- Datum: crossing of bore and pinion axes; y outward along the bore, x toward this piston's rack; mm, piston fully out.
- Turns air pressure into torque on a pinion. An identical piston, turned half round the pinion axis, works opposite.
- Bore Ø75; stroke 23.6 inward, plus 1.3 at either end.
- Pinion: module 3, 10 teeth, 20 degrees, profile shift 1.5, tip radius 18.75, teeth 0.7 thin, 37.5 wide; with the piston fully out, a tooth gap faces the rack, centred on y 0.
- Force at 10 bar: 4.4 kN.
- An M6 stop screw on the axis, tip at y 71.3, can take all of it, or twice that if set wrongly.
- Carries an O-ring 69.5 x 3, a split slide ring 4 wide and 1.5 thick, and a slide pad with two plugs, 16 x 10 x 2.5, 14.5 apart across the rack.
- Greased, -20 to 80 °C; 20,000 a year.

At 20,000 a year a die-cast piston with its teeth cast in beats a bolted-on rack, so it is A380 in one piece. The die opens across the bore, along the teeth's height; one slide forms the ribbed outer face. Rim and ring grooves are turned.

The pinion's thin teeth let mine be thick: 7.2 mm at the root, 38 wide. One tooth loaded at its tip sees 4,418 × 5.8 × 6 / (38 × 7.2²) = 78 MPa, before the notch, so the roots between the teeth have 1.5 mm fillets and still need a cycle test.

Three gussets brace the head against the rack. Six pockets lighten the rack's back, and the first two have straight mouths that grip the pad's plugs. The head is Ø74.4, so only O-ring, slide ring and pad touch the bore. The stop screw would dent aluminium, so the hub has a Ø12.05 seat for a hardened roller.

The part in CadQuery (millimetres):

```python
"""Piston."""

from math import asin, cos, degrees, pi, radians, sin, tan

import cadquery as cq

LENGTH = 140
END_Y = LENGTH / 2
BORE = 75
RIB = 3
RIBS = 6
MODULE, TEETH, SHIFT, PRESSURE_ANGLE = 3, 10, 0.5, 20
THINNING, BACKLASH = 0.7, 0.25  # the steel teeth are cut thin, so that the aluminium ones can be thick
PITCH_RADIUS = MODULE * TEETH / 2
TIP_RADIUS = 18.75
BAND_WALL = 1.5
BAND_GROOVE = 4.25
BAND_PLAY = 0.2
HEAD, HEAD_Y, HEAD_WEB, HEAD_ROOM, HEAD_HUB = 74.4, (54, 67.5), 4.5, 31, 19
BUTTON, BUTTON_SEAT, BUTTON_Y = 12, 12.05, 58  # a hardened roller, bonded in the hub with retaining compound, meets the axial stop screw
PISTON_GROOVE = (4.15, 2.55)
PISTON_SEAL_Y = 63.9
PISTON_BAND_Y = 58.3
RACK_PITCH, RACK_TEETH, RACK_FILLET = pi * MODULE, 4, 1.5
RACK_LINE = PITCH_RADIUS + SHIFT * MODULE
RACK_TIP, RACK_ROOT, RACK_BACK = RACK_LINE - MODULE, TIP_RADIUS + 0.55, 34
RACK_END, RACK_WIDTH, BACK_WIDTH, RACK_FLOOR, RACK_RIB = -4.5, 38, 28, 4.5, 4.5
POCKET, POCKET_Y, POCKETS, POCKET_MOUTH = (16, 10), 6.5, 3, 2.5  # pairs of pockets in the back of the rack
GUSSET_X, GUSSET_Y, GUSSET_GAP = -10, 37, 11  # three gussets brace the head against the rack


def slope(angle):
    return tan(radians(angle))


def polar(radius, angle):
    return radius * cos(radians(angle)), radius * sin(radians(angle))


def turned(points):
    """The solid that an outline of (radius, y) sweeps about Y."""
    return cq.Workplane("XY").polyline(points).close().revolve(360, (0, 0, 0), (0, 1, 0))


def groove(y, width, floor, rim):
    return turned([(floor / 2, y - width / 2), (rim / 2, y - width / 2), (rim / 2, y + width / 2), (floor / 2, y + width / 2)])


def ribbed_pockets(rim, floor):
    """A ring of pockets with ribs between them; rim and floor are (inner radius, outer radius, z)."""
    sectors = []
    for (inner, outer, z), rib in ((rim, RIB + 1), (floor, RIB + 2)):
        a, b = (180 / RIBS - degrees(asin((rib - 1) / 2 / radius)) for radius in (inner, outer))
        sector = (
            cq.Sketch()
            .segment(polar(inner, -a), polar(outer, -b))
            .arc(polar(outer, -b), (outer, 0), polar(outer, b))
            .segment(polar(outer, b), polar(inner, a))
            .arc(polar(inner, a), (inner, 0), polar(inner, -a))
            .assemble()
            .vertices()
            .fillet(1.5)
        )
        sectors.append(sector.moved(cq.Location(cq.Vector(0, 0, z))))
    pocket = cq.Workplane("XY").placeSketch(*sectors).loft(ruled=True).faces("<Z").edges().fillet(1)
    ring = pocket
    for k in range(1, RIBS):
        ring = ring.union(pocket.rotate((0, 0, 0), (0, 0, 1), k * 360 / RIBS))
    return ring


def rack_side():
    """All that lies inward of the head, whose inner face is a low roof, drafted both ways from the die's parting."""
    eaves = HEAD_Y[0] + LENGTH * slope(1)
    return (
        cq.Workplane("XY", origin=(0, 0, -BORE))
        .polyline([(RACK_ROOT + LENGTH, eaves), (RACK_ROOT, HEAD_Y[0]), (RACK_ROOT - LENGTH, eaves), (-LENGTH, -END_Y), (LENGTH, -END_Y)])
        .close()
        .extrude(2 * BORE)
    )


def piston_rack():
    flank = slope(PRESSURE_ANGLE)
    half = (RACK_PITCH / 2 + THINNING - BACKLASH) / 2
    root, tip = (half + (x - RACK_LINE) * flank for x in (RACK_ROOT, RACK_TIP))
    teeth = [(x, y + k * RACK_PITCH) for k in range(RACK_TEETH) for x, y in ((RACK_ROOT, -root), (RACK_TIP, -tip), (RACK_TIP, tip), (RACK_ROOT, root))]
    rack = (
        cq.Workplane("XY", origin=(0, 0, -RACK_WIDTH))
        .polyline([(RACK_BACK, RACK_END + 1), (RACK_BACK, HEAD_Y[0] + 2), (GUSSET_X, HEAD_Y[0] + 2), (GUSSET_X, HEAD_Y[0] - 1), (RACK_ROOT, GUSSET_Y),
                   *teeth[::-1], (RACK_ROOT, RACK_END)])
        .close()
        .extrude(2 * RACK_WIDTH)
        .edges(cq.selectors.BoxSelector((RACK_ROOT - 0.01, 0, -1), (RACK_ROOT + 0.01, GUSSET_Y - 0.1, 1)))
        .fillet(RACK_FILLET)
        .edges(cq.selectors.NearestToPointSelector((*teeth[0], 0)))
        .fillet(1)
        .edges(cq.selectors.NearestToPointSelector((RACK_ROOT, GUSSET_Y, 0)))
        .fillet(6)
    )

    edge = [(GUSSET_X, RACK_WIDTH / 2 - 1.5), (RACK_ROOT, RACK_WIDTH / 2), (RACK_BACK - 3, RACK_WIDTH / 2 - 0.5), (RACK_BACK, BACK_WIDTH / 2)]
    rack = rack.intersect(
        cq.Workplane("XZ", origin=(0, END_Y, 0))
        .polyline([(x, -z) for x, z in edge] + edge[::-1])
        .close()
        .extrude(2 * END_Y)
    )

    gap_z = (GUSSET_GAP + RIB + 0.5) / 2
    rack = rack.cut(
        cq.Workplane("YZ", origin=(GUSSET_X, 0, 0))
        .pushPoints([(GUSSET_Y - 4 + RACK_WIDTH / 2, z) for z in (-gap_z, gap_z)])
        .rect(RACK_WIDTH, GUSSET_GAP)
        .extrude(RACK_ROOT - 1 - GUSSET_X, taper=2)
    )

    pocket_z = (POCKET[1] + RACK_RIB) / 2
    places = [(z, POCKET_Y + k * (POCKET[0] + RIB)) for k in range(POCKETS) for z in (-pocket_z, pocket_z)]
    back = cq.Workplane("ZY", origin=(RACK_BACK, 0, 0))
    pockets = cq.Sketch().push(places).rect(POCKET[1], POCKET[0]).reset().vertices().fillet(2)
    rack = rack.cut(back.placeSketch(pockets).extrude(RACK_BACK - RACK_ROOT - RACK_FLOOR, taper=3))
    # The first two grip the guide pad, so their mouths have no draft
    mouths = cq.Sketch().push(places[:2]).rect(POCKET[1], POCKET[0]).reset().vertices().fillet(2)
    rack = rack.cut(back.placeSketch(mouths).extrude(POCKET_MOUTH))

    floor = RACK_ROOT + RACK_FLOOR
    return rack.edges(
        cq.selectors.BoxSelector((floor - 0.01, -END_Y, -BACK_WIDTH / 2), (floor + 0.01, END_Y, BACK_WIDTH / 2))
    ).fillet(1)


def head_room():
    """The pockets in the outer face of the head, with the cored lead of the button's seat."""
    outer, floor = HEAD_Y[1], HEAD_Y[0] + HEAD_WEB
    lead = cq.Solid.makeCone(BUTTON / 2 - 0.8, BUTTON / 2 - 0.3, outer - floor, cq.Vector(0, 0, floor), cq.Vector(0, 0, 1))
    room = (
        cq.Workplane(obj=lead)
        .edges("<Z")
        .fillet(0.8)
        .union(ribbed_pockets((HEAD_HUB / 2, HEAD_ROOM, outer), (HEAD_HUB / 2 + 0.6, HEAD_ROOM - 0.6, floor)))
    )
    return room.rotate((0, 0, 0), (1, 0, 0), -90)


def piston_casting(stock=0):
    """Rack and ribbed head, with stock on the rim."""
    piston = (
        cq.Workplane("XZ", origin=(0, HEAD_Y[1], 0))
        .circle(HEAD / 2 + stock)
        .extrude(HEAD_Y[1] - HEAD_Y[0] + 1)
        .cut(rack_side())
        .union(piston_rack())
    )
    between_gussets = cq.selectors.BoxSelector(
        (GUSSET_X + 1, GUSSET_Y + 2, -BACK_WIDTH / 2), (RACK_ROOT, HEAD_Y[0] + 0.6, BACK_WIDTH / 2)
    )
    # The inner corners lie along the head and along the face of the rack
    piston = (
        piston.edges(between_gussets)
        .filter(lambda e: e.Center().y > HEAD_Y[0] or e.Center().x > RACK_ROOT - 1.1)
        .fillet(0.8)
    )
    return piston.cut(head_room())


def band_seat(bore):
    return bore - BAND_PLAY - 2 * BAND_WALL


piston = (
    piston_casting()
    .cut(groove(PISTON_SEAL_Y, PISTON_GROOVE[0], BORE - 2 * PISTON_GROOVE[1], BORE))
    .cut(groove(PISTON_BAND_Y, BAND_GROOVE, band_seat(BORE), BORE))
    .cut(turned([(0, BUTTON_Y), (BUTTON_SEAT / 2, BUTTON_Y), (BUTTON_SEAT / 2, HEAD_Y[1] - 0.4), (BUTTON_SEAT / 2 + 0.4, HEAD_Y[1]), (0, HEAD_Y[1])]))
)

result = piston
```
